M3 screws hold plastic end pieces to a rover's body. Plastic under a tight screw creeps and the joint comes loose, so something else must carry the clamping force.

- Each screw passes a plastic post with a 5.4 mm bore.
- From the threaded brass insert in the body to the post's outer face is 26 mm. The insert is 4 mm across and flush with its seat.
- Under the screw's head lies a steel washer, 9 mm across with a 3.2 mm bore.
- The washer must still hold the post without play, but hardly squeeze it.
- The screw must not pull the insert out of the plastic.
- In a knock it also takes side load from the post.
- 24 a year.

A metal tube between washer and insert closes the screw's grip without any plastic in it. Since it stands on the insert, it pushes the insert down as hard as the screw pulls it up, less the washer's nip on the post.

Drawn 6061 tube needs only sawing and facing. The outside is 5 mm, 0.2 mm clear all round in the post, so it drops in and yet bears soon when a knock shifts the post. The bore is 3.2 mm, as in the washer, so the tube still rests on the rim of the 4 mm insert.

The length is 25.95 mm, 0.05 mm less than the distance from the insert to the post's outer face. The washer nips the plastic by that much and then stops on metal. A screw tightened to 1000 N then shortens the tube by 1000 N × 26 / (69 000 N/mm² × 11.6 mm²) = 0.03 mm, and the post with it. To squeeze 24 mm of a 9 mm post by these 0.08 mm takes about 2000 N/mm² × 41 mm² × 0.08 / 24 = 270 N. Only this pulls at the insert, and over its 5 mm length it shears the plastic by less than 5 N/mm², which the plastic bears easily. Printed posts vary by more than this, so each sleeve is faced to suit its own post.

The part in CadQuery (millimetres):

```python
"""Collar sleeve. Faced to suit its post."""

import cadquery as cq

SHELL_END = 71
COLLAR_END = 95
PILOT_L = 2
COLLAR_SLEEVE_D, COLLAR_SLEEVE_BORE, COLLAR_NIP = 5, 3.2, 0.05
COLLAR_SLEEVE_L = COLLAR_END - SHELL_END + PILOT_L - COLLAR_NIP

result = (
    cq.Workplane("XY")
    .circle(COLLAR_SLEEVE_D / 2)
    .circle(COLLAR_SLEEVE_BORE / 2)
    .extrude(COLLAR_SLEEVE_L)
)
```
